The switchgear in a wind turbine's foot sits behind a screwed door, and rain must stay out. Please design the seal between door and frame.

The frame's outer face is an upright cylinder of 266 mm radius. Taking the hatch's middle as datum, its opening is 510 mm high and spans 49° of arc. The door is curved to suit, 570 mm high and 67° wide. Eight M6 screws hold it, 29° to each side, at heights of ±83 and ±249 mm. On each screw a stop washer, 17 mm across and 3 mm thick, sits between frame and door and sets the gap at 3 mm.

Fitters take the door off at each service and must be able to close it again without adjusting anything. The seal sees rain, frost and sun at its edge. Make 300 a year.

Since the stops fix the gap at 3 mm, the seal only has to be thicker and soft. I use closed-cell EPDM foam, 4.5 mm thick, which the door squeezes by about a third. Closed cells don't soak up rain, and the stops keep a hard-driven screw from crushing the foam.

It is one closed frame without a joint that could leak, cut flat on a steel-rule die. Foam this thin bends round the 266 mm radius by hand, so it needs no moulding.

Outside it measures 560 mm by 66°, just inside the door's edge. Its window of 510 mm by 50° keeps it out of the opening. The sides are 8° wide, or 37 mm, with the screws down their middle. Eight 17 mm holes take the stops and leave about 10 mm of foam on either side, so water that follows a screw in stays enclosed. Top and bottom have no screws in their span and are 25 mm wide.

The part in CadQuery (millimetres):

```python
"""Door gasket."""

import cadquery as cq

FOOT_D = 508
HATCH_FRAME = (12, 670, 84)
FRAME_WINDOW_H = 510
WELD_PLAY = 0.2
GASKET_FREE = 4.5
GASKET_H = 560
GASKET_ARC = 66
DOOR_STOP_D = 17
DOOR_SCREW_ARC, DOOR_SCREW_ROWS = 29, (-249, -83, 83, 249)
PAD_R = (FOOT_D + WELD_PLAY) / 2
DOOR_SEAT_R = PAD_R + HATCH_FRAME[0]
GASKET_WINDOW_ARC = 4 * DOOR_SCREW_ARC - GASKET_ARC  # the screws run down the middle of its sides


def door_holes(radius, diameter, depth):
    """Cutters for the door's screw rows, running outward from the radius."""
    row = (
        cq.Workplane("YZ", origin=(radius, 0, 0))
        .pushPoints([(0, z) for z in DOOR_SCREW_ROWS])
        .circle(diameter / 2)
        .extrude(depth)
    )
    left, right = [row.rotate((0, 0, 0), (0, 0, 1), 180 + side * DOOR_SCREW_ARC) for side in (-1, 1)]
    return left.add(right)


def curved_panel(radius, thickness, height, arc):
    """A panel rolled about z, with its middle toward -x."""
    return (
        cq.Workplane("XZ")
        .moveTo(radius + thickness / 2, 0)
        .rect(thickness, height)
        .revolve(arc, (0, 0), (0, 1))
        .rotate((0, 0, 0), (0, 0, 1), 180 - arc / 2)
    )


result = (
    curved_panel(DOOR_SEAT_R, GASKET_FREE, GASKET_H, GASKET_ARC)  # closed-cell EPDM: the door squeezes it by a third, down to the stops
    .cut(curved_panel(DOOR_SEAT_R - 5, 10, FRAME_WINDOW_H, GASKET_WINDOW_ARC))
    .cut(door_holes(DOOR_SEAT_R - 5, DOOR_STOP_D, 10))
)
```
